Inside a gear pump, this gear is turned by an equal one and carries oil round its own half of the chamber.

From the middle of its width:

- Mating gear: 10 teeth, module 3, 20 degrees, shift 0.4, tips 38 mm, centres 32 mm.
- Chamber bore 38.06 mm; side plates 37.88 mm apart, with 22 mm holes.
- Bushes, 20 mm bore, from 20.5 to 45.5 mm each way. Blind wells end 50 mm from the middle.

Only the rear well is drained, so oil from the front well must reach it through or past this part.

Oil at 210 bar pushes the gear sideways with 25.6 kN, shared by two bushes, and the load turns round the journal once a revolution. Speed is up to 3,000 rpm, for 5,000 hours. Make 4,000 a year.

A load that reverses every turn makes the journal root the critical place. I make gear and journals in one piece of 16MnCr5, carburised 0.6 mm deep and ground on journals and sides.

An 8 mm hole right through joins the two wells. It takes under 3 per cent off the 19.96 mm journal's bending strength. At the end of the fillet the stress is 12,800 x 13.1 / 761 = 220 MPa. The fillet is 1 mm, ground in one line with the gear's side, and just clears the plate's hole; a grinding neck would cut into this section.

The teeth copy the mating gear: 38 mm tips, 24.9 mm roots, 0.55 mm clearance at the root. Width is 37.8 mm, 0.08 less than the plates' spacing.

Each journal is 27.5 mm long and ends 3.6 mm short of the well's floor. Cones 10.5 mm wide at the mouths of the hole serve as centres for grinding.

CAD program (CadQuery, mm):

```python
"""Idler gear."""

import math
import cadquery as cq

MODULE, TEETH, PRESSURE_ANGLE, SHIFT, BACKLASH = 3, 10, 20, 0.4, 0.1
GEAR_W = 37.8
TIP_CUT = 0.2
GEAR_D, ROOT_D = MODULE * (TEETH + 2 + 2 * SHIFT) - 2 * TIP_CUT, MODULE * (TEETH - 2.5 + 2 * SHIFT)
JOURNAL_D, JOURNAL_L, JOURNAL_LEAD = 19.96, 27.5, 1  # f7 in the bushes
JOURNAL_FILLET = 1  # ground in one line with journal and gear side, without a neck
IDLER_BORE, IDLER_CENTRE = 8, 10.5  # joins the front well to the rear one


def tan(degrees):
    return math.tan(math.radians(degrees))


def polar(r, degrees):
    return r * math.cos(math.radians(degrees)), r * math.sin(math.radians(degrees))


def tooth_gap(module, teeth, angle, thickness, root_d, tip_d):
    """The gap between two involute teeth, on the x axis; thickness is the tooth's on the pitch circle."""
    pitch_r = module * teeth / 2
    base_r = pitch_r * math.cos(math.radians(angle))

    def flank(r):
        roll = lambda at: math.sqrt(max((at / base_r) ** 2 - 1, 0))
        involute = lambda at: roll(at) - math.atan(roll(at))
        return polar(r, math.degrees(math.pi / teeth - thickness / 2 / pitch_r - involute(pitch_r) + involute(r)))

    root, low = root_d / 2, max(base_r, root_d / 2 + 0.4 * module)
    points = [flank(low + (tip_d / 2 + 0.5 - low) * k / 6) for k in range(7)]
    foot = math.degrees(math.atan2(points[0][1], points[0][0]))
    return (
        cq.Workplane("XY")
        .moveTo(root, 0)
        .spline(
            [polar(root + 0.03 * (low - root), 0.5 * foot), polar(root + 0.3 * (low - root), 0.88 * foot), points[0]],
            includeCurrent=True,
        )  # root fillet
        .spline(points[1:], includeCurrent=True)
        .lineTo(tip_d, points[-1][1])
        .lineTo(tip_d, 0)
        .mirrorX()
    )


def journal_line():
    """Radius and height along a gear's side, from the gear's middle."""
    return [(GEAR_D / 2, GEAR_W / 2), (JOURNAL_D / 2, GEAR_W / 2)]


def stub_line():
    """The same for a short journal, to its end."""
    r, end = JOURNAL_D / 2, GEAR_W / 2 + JOURNAL_L
    return [*journal_line(), (r, end - JOURNAL_LEAD), (r - JOURNAL_LEAD, end)]


def gear_on_shaft(front_line):
    thickness = MODULE * (math.pi / 2 + 2 * SHIFT * tan(PRESSURE_ANGLE)) - BACKLASH
    line = [*[(r, -z) for r, z in reversed(stub_line())], *front_line]
    gear = (
        cq.Workplane("XZ")
        .polyline([(0, line[0][1]), *line, (0, line[-1][1])])
        .close()
        .revolve(360, (0, 0, 0), (0, 1, 0))
        .edges("%CIRCLE")
        .filter(lambda e: abs(abs(e.Center().z) - GEAR_W / 2) < 0.01 and abs(e.radius() - JOURNAL_D / 2) < 0.01)
        .fillet(JOURNAL_FILLET)
    )
    gap = tooth_gap(MODULE, TEETH, PRESSURE_ANGLE, thickness, ROOT_D, GEAR_D).extrude(GEAR_W / 2, both=True)
    for k in range(TEETH):
        gear = gear.cut(gap.rotate((0, 0, 0), (0, 0, 1), 360 / TEETH * k))
    return gear


end = GEAR_W / 2 + JOURNAL_L
gear = gear_on_shaft(stub_line()).faces(">Z").workplane().hole(IDLER_BORE)
for side in (1, -1):
    gear = gear.cut(
        cq.Solid.makeCone(
            IDLER_CENTRE / 2,
            0,
            IDLER_CENTRE / 2 / tan(30),
            pnt=cq.Vector(0, 0, side * end),
            dir=cq.Vector(0, 0, -side),
        )
    )

result = gear
```
